Shaft of a 6000 rpm servo motor. Positions run rearward from the mounting face.

- Output: 11 k6 from -23 to 0, key 4 x 4 x 16 mm centred at -11.5, M4 centre thread. Pulley hubs seat on a shoulder at 0.
- Loads: 9 N m peak; 220 N radial at -11.5; 80 N axial either way.
- Seal lip: 15 mm diameter, within 1 to 6.
- Front bearing: 15 mm bore, 7 to 16, fixed both ways.
- Rotor core: 17 mm bore, 38 to 128, with a tongue 3.9 mm wide reaching in to 7.3 mm radius; a 4 mm disc at each end. Glued, and secured by a retaining ring.
- Rear bearing: 12 mm bore, 154.5 to 162.5.
- Resolver rotor: 9.52 mm bore, 166 to 182, with a 2 x 2 x 8 mm key and a nut behind it. Its key must line up with the core's tongue.
- Cover at 193.5.
- 1,200 a year.

C45 is strong enough and takes local hardening under the seal lip. The shaft is turned, its keyways milled, and its seats ground between centres.

- Diameters fall both ways from a 19 mm collar at 16 to 34 mm. The front bearing goes on from the front; the core, its discs, the rear bearing and the resolver go on from the rear. The collar stops both the bearing and the first disc.
- At the inner end of the output keyway, taken as a plain 8.5 mm round, shear is 75 MPa and bending 29 MPa. That makes about 133 MPa combined, against a yield above 300.
- The core keyway's floor is at 7.1 mm radius. The 14 mm neck behind it is lower, so the tongue slides straight in.
- All three keyways are in line, so one angular setting sets the resolver to the core.
- Run-outs 1.5 mm wide and 0.2 mm deep let the grinding wheel reach each shoulder.
- An M8 x 1 thread clamps the resolver. The shaft ends at 191.5 mm, 2 mm before the cover.

CAD program (build123d, mm):

```python
"""Shaft."""

from math import radians, tan
from build123d import *

EDGE, LEAD_IN = 0.3, 0.5
PITCH = {2.5: 0.45, 3: 0.5, 4: 0.7}
FLANGE_T = 13.5
FRONT_BEARING, FRONT_BEARING_X = (15, 20.4, 21, 32, 9), 7
REAR_BEARING, REAR_BEARING_X = (12, 17.1, 17.7, 28, 8), 154.5
SHAFT_RING_D, CORE_RING_D, SHAFT_RING_T = 14.3, 16.2, 1  # DIN 471 15 and 17
RING_PLAY = 0.1
HOUSING_L = 146.5
REAR_X = FLANGE_T + HOUSING_L
RESOLVER_Z = 6
RESOLVER_L = 16
RESOLVER_BORE = 9.52
RESOLVER_X = REAR_X + RESOLVER_Z
STACK_X, STACK_L, SHEET = 38, 90, 0.5
CORE_BORE = 17
DISC_T = 4
CORE_RING_X = STACK_X + STACK_L + DISC_T + SHEET / 2  # the stack may come out half a sheet long
END_D, END_L, END_CHAMFER = 11, 23, 0.8
KEY_W = 4
KEY_L = 16
KEY_X = -11.5
KEYWAY_DEPTH = 2.5
KEY_GRIP, KEY_END_PLAY = 0.02, 0.1  # P9
RESOLVER_KEY_W, RESOLVER_KEY_L, RESOLVER_KEY_X, RESOLVER_KEYWAY_DEPTH = 2, 8, RESOLVER_X + RESOLVER_L / 2, 1.2  # in line with the core's tongue
CENTRE_THREAD, CENTRE_SINK, REAR_CENTRE = 10, 5.5, 3
SEAT_GRIP = 0.01  # k6, on the bearing seats and the shaft end
COLLAR_D, CORE_SEAT_D, NECK_D, NECK_X, CORE_KEYWAY_R = 19, CORE_BORE - 0.04, 14, 135.5, 7.1
NUT_D = 8
NUT_RELIEF_D = 6.5
SHAFT_END = 191.5
RELIEF_W, RELIEF_DEPTH = 1.5, 0.2  # run-outs for the grinding wheel
COLLAR_X = (FRONT_BEARING_X + FRONT_BEARING[4], STACK_X - DISC_T)
NUT_RELIEF_X = RESOLVER_X + RESOLVER_L - 0.5
DOWN = (Align.CENTER, Align.CENTER, Align.MAX)


def tap_drill(d, thread):
    """Diameter and depth of the hole under a blind thread."""
    return d - PITCH[d], thread + 1.6 * PITCH[d]


def section(points):
    """Half a round piece's section, from (radius, z) points."""
    with BuildSketch(Plane.XZ) as half:
        Polygon(*points, align=None)
    return half.sketch


def blind_hole(d, depth, thread_d=None, thread=0):
    """What a drill, and a tap after it, take out below z = 0."""
    point = [(d / 2, -depth), (0, -depth - d / 2 * tan(radians(20)))]
    mouth = [(thread_d / 2, 0), (thread_d / 2, -thread), (d / 2, -thread)] if thread else [(d / 2, 0)]
    with BuildPart(mode=Mode.PRIVATE) as hole:
        revolve(section([(0, 0), *mouth, *point]), Axis.Z)
    return hole.part


def tapped_hole(d, thread):
    return blind_hole(*tap_drill(d, thread), d, thread)


def from_below(points, z):
    return [Pos(x, y, z) * Rot(180, 0, 0) for x, y in points]


def from_above(points, z):
    return [Pos(x, y, z) for x, y in points]


def make_ring(outside, inside, height):
    with BuildPart() as ring:
        with BuildSketch():
            Circle(outside / 2)
            Circle(inside / 2, mode=Mode.SUBTRACT)
        extrude(amount=height)
    return ring.part


SHAFT_SEATS = [
    (END_D + SEAT_GRIP, -END_L, 0, END_CHAMFER),
    (FRONT_BEARING[0] + SEAT_GRIP, 0, COLLAR_X[0], LEAD_IN),
    (CORE_SEAT_D, NECK_X, COLLAR_X[1], LEAD_IN),
    (REAR_BEARING[0] + SEAT_GRIP, RESOLVER_X, REAR_BEARING_X, EDGE),
    (RESOLVER_BORE - 0.02, NUT_RELIEF_X, RESOLVER_X, EDGE),
]
SHAFT_GROOVES = [(d - 2 * RELIEF_DEPTH, shoulder - RELIEF_W * (shoulder > free), RELIEF_W) for d, free, shoulder, _ in SHAFT_SEATS] + [
    (SHAFT_RING_D, FRONT_BEARING_X - SHAFT_RING_T - RING_PLAY, SHAFT_RING_T + RING_PLAY),
    (CORE_RING_D, CORE_RING_X, SHAFT_RING_T + RING_PLAY),
    (NUT_RELIEF_D, NUT_RELIEF_X, RELIEF_W),
]


def shaft_steps(steps, stock=0):
    """The outline from one end of the shaft toward the collar."""
    points = []
    for d, free, shoulder, lead in steps:
        r = d / 2 + stock * ((d, free, shoulder, lead) in SHAFT_SEATS)
        lead += r - d / 2
        points += [(r - lead, free), (r, free + (lead if shoulder > free else -lead)), (r, shoulder)]
    return points


SHAFT_FRONT = [*SHAFT_SEATS[:2], (COLLAR_D, *COLLAR_X, EDGE)]
SHAFT_REAR = [(NUT_D, SHAFT_END, NUT_RELIEF_X, END_CHAMFER), SHAFT_SEATS[4], SHAFT_SEATS[3], (NECK_D, REAR_BEARING_X, NECK_X, EDGE), SHAFT_SEATS[2]]
END_KEYWAY = (KEY_W, END_D / 2 - KEYWAY_DEPTH, *[KEY_X + way * (KEY_L + KEY_END_PLAY) / 2 for way in (-1, 1)])
CORE_KEYWAY = (KEY_W, CORE_KEYWAY_R, STACK_X - KEY_W / 2, NECK_X + KEY_W / 2)
RESOLVER_KEYWAY = (
    RESOLVER_KEY_W, SHAFT_SEATS[4][0] / 2 - RESOLVER_KEYWAY_DEPTH, *[RESOLVER_KEY_X + way * (RESOLVER_KEY_L + KEY_END_PLAY) / 2 for way in (-1, 1)],
)

outline = [(0, -END_L), *shaft_steps(SHAFT_FRONT), *shaft_steps(SHAFT_REAR)[::-1], (0, SHAFT_END)]
with BuildPart() as shaft:
    revolve(section(outline), Axis.Z)
    for root, start, width in SHAFT_GROOVES:
        with Locations((0, 0, start)):
            add(make_ring(2 * COLLAR_D, root, width), mode=Mode.SUBTRACT)
    for width, floor, start, end in (END_KEYWAY, CORE_KEYWAY, RESOLVER_KEYWAY):
        with BuildSketch(Plane.YZ.offset(floor)):
            with Locations((0, (start + end) / 2)):
                SlotOverall(end - start, width - KEY_GRIP, rotation=90)
        extrude(amount=width, mode=Mode.SUBTRACT)
    with Locations(from_below([(0, 0)], -END_L)):
        add(tapped_hole(4, CENTRE_THREAD), mode=Mode.SUBTRACT)
    for end, d in ((from_below([(0, 0)], -END_L), CENTRE_SINK), (from_above([(0, 0)], SHAFT_END), REAR_CENTRE)):
        with Locations(end):
            Cone(0, d / 2, d / 2 / tan(radians(30)), align=DOWN, mode=Mode.SUBTRACT)

result = shaft.part
```
